The hydraulic cylinders of a debris grapple turn on pins at both ends, dipped in water at every grip. Each cylinder eye holds two bushes; this is the bush.

- Seat: 60 mm H7, 34 mm deep from the eye's face, ending in a shoulder of 54 mm bore. The outer 4 mm belong to a dust seal.
- Pin: 49.8 mm, hardened and ground. It needs at least 0.1 mm of running play after fitting.
- Load: 76 kN per bush at most, reversing, with shocks.
- Motion: slow, to and fro through 71° at one end of the cylinder and a few degrees at the other.
- Grease arrives from the space between the two bushes, at irregular intervals.
- Owners must be able to replace it. 960 a year.

High load, slow swing and shocks suit hardened steel better than soft bronze. C45 is turned, hardened and ground.

Seat and seal leave 30 mm of length. Less chamfers and groove, about 23 mm carries: 76,000 / (49.8 × 23) = 66 MPa.

The outside is ground to 60.09 mm, so the bush holds by its press fit alone and can be driven out again. Pressing closes the 50 mm bore by about 0.07 mm, which leaves about 0.13 mm round the pin.

A groove, 5 mm wide and 1.2 mm deep, runs round the bore at mid-length. It stores grease where the few degrees of motion at one end would not spread it. The bush has 1 mm chamfers inside and out at both ends, so it goes in either way round.

The model, in CadQuery:

```python
"""Eye bush."""

import cadquery as cq

LEAD = 1  # lead-in chamfer of bores and spigots
PRESS = 0.09  # goes on the bushes, in H7 seats
EYE_D = 50
EYE_BUSH = (EYE_D, 60, 30)
GROOVE_W, GROOVE_DEEP = 5, 1.2


def turned(outline):
    """Revolves an outline of (radius, z) about z."""
    return cq.Workplane("XZ").polyline(outline).close().revolve(360, (0, 0, 0), (0, 1, 0))


def bush(bore, seat, length):
    r, big, mid = bore / 2, (seat + PRESS) / 2, length / 2
    body = turned([(r + LEAD, 0), (big - LEAD, 0), (big, LEAD), (big, length - LEAD), (big - LEAD, length), (r + LEAD, length), (r, length - LEAD), (r, LEAD)])
    groove = cq.Workplane("XY", origin=(0, 0, mid - GROOVE_W / 2)).circle(r + GROOVE_DEEP).extrude(GROOVE_W)
    return body.cut(groove)  # holds grease


result = bush(*EYE_BUSH)
```
